A toy motor turns an off-centre foam block, and this wheel joins the two. The motor's plain 2 mm steel shaft stands 9.8 mm clear of a 6.15 mm boss. A foam pad of 20 × 20 × 2 mm sticks on the wheel's upper face, level with the shaft's tip, with its near edge 2.8 mm from the axis; the block on it pulls outward with 2.3 N at 3,500 rpm, 14 mm above that face. A bought O-ring of 24.5 × 2.5 mm goes round the rim as a tyre, so that fingers can turn the wheel and don't meet a hard edge. The motor stalls at 2.2 mN m. Yearly need: 200,000, at low cost.

The wheel must grip a plain shaft without glue and give the pad a flat seat. An injection-moulded PP part does both.

- **Bore:** 2.1 mm, with three crush ribs that leave 1.8 mm between them. They take up tolerance on the 2 mm shaft over about 4 mm of length, and a lead-in starts the shaft.
- **Face:** a 1.3 mm web, only 0.2 mm below the top of the 26.4 mm rim. A ring 5.6 mm across and 1.1 mm high gives the pad an edge to be set against.
- **Stiffness:** a cross of 1.1 mm ribs below the web ties hub and rim region together. Eight 1.5 mm holes in bosses lie on it.
- **Groove:** 25 mm across at its bottom, so the O-ring is stretched by 0.5 mm and stays put. Two slides form it.

The block rocks the hub with 2.3 N × 16 mm = 37 N mm. On so short a grip, that is the point to test.

The part in build123d (millimetres):

```python
"""Wheel. The tyre's middle plane is z = 0; the face for the pad is at z = 1.5, and the motor lies below."""

from functools import cache
from math import cos, radians, sin
from build123d import *

ON_BASE = (Align.CENTER, Align.CENTER, Align.MIN)
SHAFT_D = 2
TYRE_D = 30
TYRE_CORD = 2.5
WHEEL_D, WHEEL_RIM_W, WHEEL_RIM_BORE, WEB_T, WEB_SINK = 26.4, 3.4, 22, 1.3, 0.2
HUB_D, HUB_DROP, RING_D, RING_BORE, RING_H = 4.6, 3.3, 5.6, 3.2, 1.1
HUB_BORE, HUB_RIBS, HUB_RIB_D, HUB_GRIP = 2.1, 3, 0.8, 0.2  # crush ribs grip the motor's 2 mm shaft
HOLE_D, HOLE_BOSS_D, HOLE_RADII, SPOKE_W, SPOKE_DROP = 1.5, 3.7, (4.8, 9.6), 1.1, 2.5
DRAFT = 1
WEB_TOP = WHEEL_RIM_W / 2 - WEB_SINK


def polar(r, angle):
    return Vector(r * cos(radians(angle)), r * sin(radians(angle)))


def hole_places():
    return [polar(r, k * 90) for r in HOLE_RADII for k in range(4)]


@cache
def make_wheel():
    under, rim, lean = WEB_TOP - WEB_T, WHEEL_RIM_W / 2, 0.05
    with BuildPart() as wheel:
        with BuildSketch(Plane.XZ):
            Polygon((0, -HUB_DROP), (HUB_D / 2 - lean, -HUB_DROP), (HUB_D / 2 + lean, under), (WHEEL_RIM_BORE / 2, under), (WHEEL_RIM_BORE / 2 + lean, -rim),
                    (WHEEL_D / 2, -rim), (WHEEL_D / 2, rim), (WHEEL_RIM_BORE / 2 + WEB_SINK, rim), (WHEEL_RIM_BORE / 2, WEB_TOP), (RING_D / 2, WEB_TOP),
                    (RING_D / 2 - lean, WEB_TOP + RING_H), (RING_BORE / 2 + lean, WEB_TOP + RING_H), (RING_BORE / 2, WEB_TOP), (0, WEB_TOP), align=None)
            with Locations(((TYRE_D - TYRE_CORD) / 2, 0)):
                Circle(TYRE_CORD / 2, mode=Mode.SUBTRACT)
        revolve(axis=Axis.Z)
        for turn in (0, 90):
            with BuildSketch(Plane.XY.offset(under)):
                Rectangle(2 * HOLE_RADII[-1], SPOKE_W, rotation=turn)
            extrude(amount=-under - SPOKE_DROP, taper=DRAFT)
        with Locations(Pos(0, 0, -HUB_DROP)), Locations(*hole_places()):
            Cone(HOLE_BOSS_D / 2 - lean, HOLE_BOSS_D / 2 + lean, HUB_DROP + under, align=ON_BASE)
        with Locations(*hole_places()):
            Cone(HOLE_D / 2 + lean, HOLE_D / 2 - lean, 2 * HUB_DROP, mode=Mode.SUBTRACT)
        with BuildSketch():
            Circle(HUB_BORE / 2)
            with PolarLocations((SHAFT_D - HUB_GRIP + HUB_RIB_D) / 2, HUB_RIBS):
                Circle(HUB_RIB_D / 2, mode=Mode.SUBTRACT)
        extrude(amount=HUB_DROP, both=True, mode=Mode.SUBTRACT)
        with Locations((0, 0, -HUB_DROP)):
            Cone(SHAFT_D / 2 + 0.3, (SHAFT_D - HUB_GRIP) / 2 - 0.05, 0.5, align=ON_BASE, mode=Mode.SUBTRACT)
    return wheel.part


result = make_wheel()
```
